Design the body that swings in the forked end of a welding robot's forearm, between prongs 88 mm apart. From the swing axis and the fork's middle: a reducer hub drives it on the right, 42 mm out, with a 16 mm spigot and eight M4 threads on a 33 circle. On the left a bearing carrier enters with a 42 mm pilot and four M3 screws on a 48.5 circle, and brings in a shaft with a mitre gear. The tool's reducer sits 72 mm ahead, with a 62 mm pilot 14 mm deep and six M3 screws on a 72 circle. The gears, 40 mm across, run in grease. A 16 mm torch cable passes through the middle and follows a swing of ±135°. Peak torque is 43 N m. Yearly need: 60.

Almost every face here is a bore or a seat that has to line up with another, so a casting would be machined all over anyway. The housing is milled from a block of 6061-T6.

It is 84 mm wide, which leaves 2 mm to each prong, and its rear is a half round of 41 mm radius about the swing axis, so it turns freely. A 42 mm bore from the left stops 10 mm short of the right face. The M4 screws to the hub go in through it from inside and need no room in the fork.

The front bore leaves 10 mm of wall above and below the tool's reducer, and behind it a 44 mm bore clears the gears. A slot 24 mm wide from the rear lets the cable in from behind, above or below and takes a guide that closes the grease room. Two M6 plugs, top and bottom, serve for greasing.

The model, in CadQuery:

```python
"""Wrist housing. The origin lies on the swing axis in the fork's middle; x points ahead to the tool, y up and z to the right. J5 is the swing, and J6 turns the tool."""

import math
import cadquery as cq

PITCH = {3: 0.5, 4: 0.7, 5: 0.8, 6: 1, 8: 1.25, 10: 1.5, 12: 1.75, 16: 2}  # ISO metric coarse
TAP_DRILL = {3: 2.5, 4: 3.3, 5: 4.2, 6: 5, 8: 6.8, 10: 8.5, 12: 10.2, 16: 14}
CLEARANCE = {3: 3.4, 4: 4.5, 5: 5.5, 6: 6.6, 8: 9, 10: 11, 12: 13.5, 16: 17.5}  # ISO 273, medium


def ring(circle, count, start=0.0):
    turns = [math.radians(start + k * 360 / count) for k in range(count)]
    return [(circle / 2 * math.cos(t), circle / 2 * math.sin(t)) for t in turns]


CENTRE = [(0, 0)]
PLUG_THREAD = 6
SIZE_17_CIRCLE = 72
J5_SPIGOT = 16
WRIST_R, WRIST_W, WRIST_FRONT, WRIST_WEB, CABLE_SLOT, CABLE_SLOT_END = 41, 84, 72, 32, 24, 24
GEAR_ROOM = 44
CARRIER_PILOT = 42
J6_CASE_D = 62
J6_CASE_L = 14


def drill(plane, offset, spots, d, depth):
    """Equal round cutters. Offset and depth are measured along the plane's normal."""
    return cq.Workplane(plane).workplane(offset=offset).pushPoints(spots).circle(d / 2).extrude(depth)


def tap(plane, offset, spots, d, depth):
    """A blind thread is drilled three pitches deeper."""
    drilled = depth + math.copysign(3 * PITCH[d], depth)
    return drill(plane, offset, spots, d, depth).union(drill(plane, offset, spots, TAP_DRILL[d], drilled))


def zero_hole(spot, depth=5):
    """Each joint has one in both of its links. At the joint's zero they stand in one plane and take a two-pin gauge, by which the encoder is set."""
    return drill("XZ", -WRIST_R, [spot], 4, depth)


body = (
    cq.Workplane("XY")
    .workplane(offset=-WRIST_W / 2)
    .moveTo(0, -WRIST_R)
    .lineTo(WRIST_FRONT, -WRIST_R)
    .lineTo(WRIST_FRONT, WRIST_R)
    .lineTo(0, WRIST_R)
    .threePointArc((-WRIST_R, 0), (0, -WRIST_R))
    .close()
    .extrude(WRIST_W)
)

# for the cable guide
slot = cq.Workplane("XY").box(2 * WRIST_R, 3 * WRIST_R, CABLE_SLOT).translate((CABLE_SLOT_END - WRIST_R, 0, 0))
body = body.cut(slot)

# carrier
body = (
    body.cut(drill("XY", -WRIST_W / 2, CENTRE, CARRIER_PILOT, WRIST_W / 2 + WRIST_WEB))
    .faces("<Z")
    .edges(cq.selectors.RadiusNthSelector(0))
    .chamfer(0.5)
    .cut(tap("XY", -WRIST_W / 2, ring(48.5, 4, 45), 3, 8))
)

# J5 spigot and screws
body = (
    body.cut(drill("XY", WRIST_W / 2, CENTRE, J5_SPIGOT, WRIST_WEB - WRIST_W / 2))
    .cut(drill("XY", WRIST_W / 2, ring(33, 8, 22.5), CLEARANCE[4], WRIST_WEB - WRIST_W / 2))
)

# J6 pilot, gear room and J6 threads
body = (
    body.cut(drill("YZ", WRIST_FRONT, CENTRE, J6_CASE_D, -(J6_CASE_L + 1)))
    .faces(">X")
    .edges("%CIRCLE")
    .chamfer(0.5)
    .cut(drill("YZ", WRIST_FRONT - J6_CASE_L - 1, CENTRE, GEAR_ROOM, -(WRIST_FRONT - J6_CASE_L - 11)))
    .cut(tap("YZ", WRIST_FRONT, ring(SIZE_17_CIRCLE, 6, 30), 3, -10))
)

# guide threads
body = body.cut(tap("YZ", CABLE_SLOT_END, [(-33, -5), (33, 5)], 3, 9))

# top and bottom plugs
plug_depth = WRIST_R - GEAR_ROOM / 2 + 1
body = (
    body.cut(drill("XZ", -WRIST_R, [(42, 0)], PLUG_THREAD, plug_depth))
    .cut(drill("XZ", WRIST_R, [(42, 0)], PLUG_THREAD, -plug_depth))
)

# J5 zero and J6 zero
result = body.cut(zero_hole((0, 27))).cut(zero_hole((64, 0)))
```
